The bell is the top of an outrunner motor's rotor. It joins a ring of magnets to the shaft and the propeller, and it has to let the windings below breathe. The datum is the shaft flange's top face.

- Magnet ring: 146 mm bore, 152 mm outside, top edge at the datum, bonded on. Its magnets run 0.7 mm from the stator.
- Shaft: a 16 mm nose through the middle, and four M6 screws at (±14, ±14).
- The propeller hub sits on top. It is 44 mm wide and 118 mm long, with round ends, and lies along the line of the blade bolts. The tips of two M10 bolts, at 42 mm either side of the axis, stand 2.1 mm out of its underside.
- Winding ends come to 9 mm below the datum, out to a radius of 65 mm.
- 47 N m peak torque at 2,000 rpm, outdoors.
- Make 400 a year.

Concentricity matters most, since the magnets have only 0.7 mm to spare. I turn the bell from 6061 with its bore and a 145.94 mm spigot, 3 mm deep. The spigot leaves the magnet ring 0.03 mm of play all round, for the adhesive.

The disc is 6 mm thick. Eight 24 mm holes on a 52 mm radius let cooling air through and leave spokes about 16 mm wide. The hub covers about 40% of each of the four holes beside the bolts, so about 2,900 of the 3,600 mm² stays open. Peak torque puts 47 / 0.052 / 8 = 113 N on each spoke, which is little.

The two 11 mm holes for the blade bolts' tips fix where the air holes go. Turned 22.5° from the bolts' line, the air holes leave 3.3 mm of metal beside them. On the line, the holes would run into each other. The underside is flat out to a 68 mm radius, so it clears the windings.

The model, in FreeCAD:

```python
"""Motor bell. The datum, the shaft flange's top face, lies at z = 95, and z points up to the propeller."""

import math

import FreeCAD as App
import Part
from FreeCAD import Vector

SIDES = (-1, 1)  # the two blade bolts, either side of the axis
CLEAR = {3: 3.4, 4: 4.5, 5: 5.5, 6: 6.6, 8: 9, 10: 11}  # clearance holes
YOKE_BORE = 146
BELL_D, BELL_Z, BELL_TOP, BELL_SPIGOT, VENTS, VENT_D, VENT_R = 152, 95, 101, 3, 8, 24, 52
SHAFT_PILOT = (16, 18.5)
HUB_SCREWS = [(x, y) for x in (-14, 14) for y in (-14, 14)]
PIVOT_R = 42
Z = Vector(0, 0, 1)


def hole(at, way, d, depth):
    """A round hole's cutter, from a point along a direction."""
    return Part.makeCylinder(d / 2, depth, at, way)


def turned(profile):
    """The half section of a turned piece, from (radius, z)."""
    points = [Vector(r, 0, z) for r, z in profile]
    return Part.Face(Part.makePolygon(points + points[:1]))


BELL_OUTSIDE = [(YOKE_BORE / 2 - 0.53, BELL_Z - BELL_SPIGOT), (YOKE_BORE / 2 - 0.03, BELL_Z - BELL_SPIGOT + 0.5), (YOKE_BORE / 2 - 0.03, BELL_Z),
                (BELL_D / 2, BELL_Z), (BELL_D / 2, BELL_TOP - 2), (BELL_D / 2 - 2, BELL_TOP)]
BELL_INSIDE = [(SHAFT_PILOT[0] / 2, BELL_TOP), (SHAFT_PILOT[0] / 2, BELL_Z), (YOKE_BORE / 2 - 5, BELL_Z), (YOKE_BORE / 2 - 5, BELL_Z - BELL_SPIGOT)]

bell = turned(BELL_OUTSIDE + BELL_INSIDE).revolve(Vector(0, 0, 0), Z, 360)

holes = []
for i in range(VENTS):
    angle = math.radians(180 / VENTS + i * 360 / VENTS)
    at = Vector(VENT_R * math.cos(angle), VENT_R * math.sin(angle), 0)
    holes.append(hole(at, Z, VENT_D, 3 * BELL_TOP))  # cooling air
for x, y in HUB_SCREWS:
    holes.append(hole(Vector(x, y, BELL_Z), Z, CLEAR[6], BELL_TOP))
for side in SIDES:
    holes.append(hole(Vector(side * PIVOT_R, 0, BELL_Z), Z, CLEAR[10], BELL_TOP))  # room for the blade bolts' tips

result = bell.cut(holes)
Part.show(result)
```
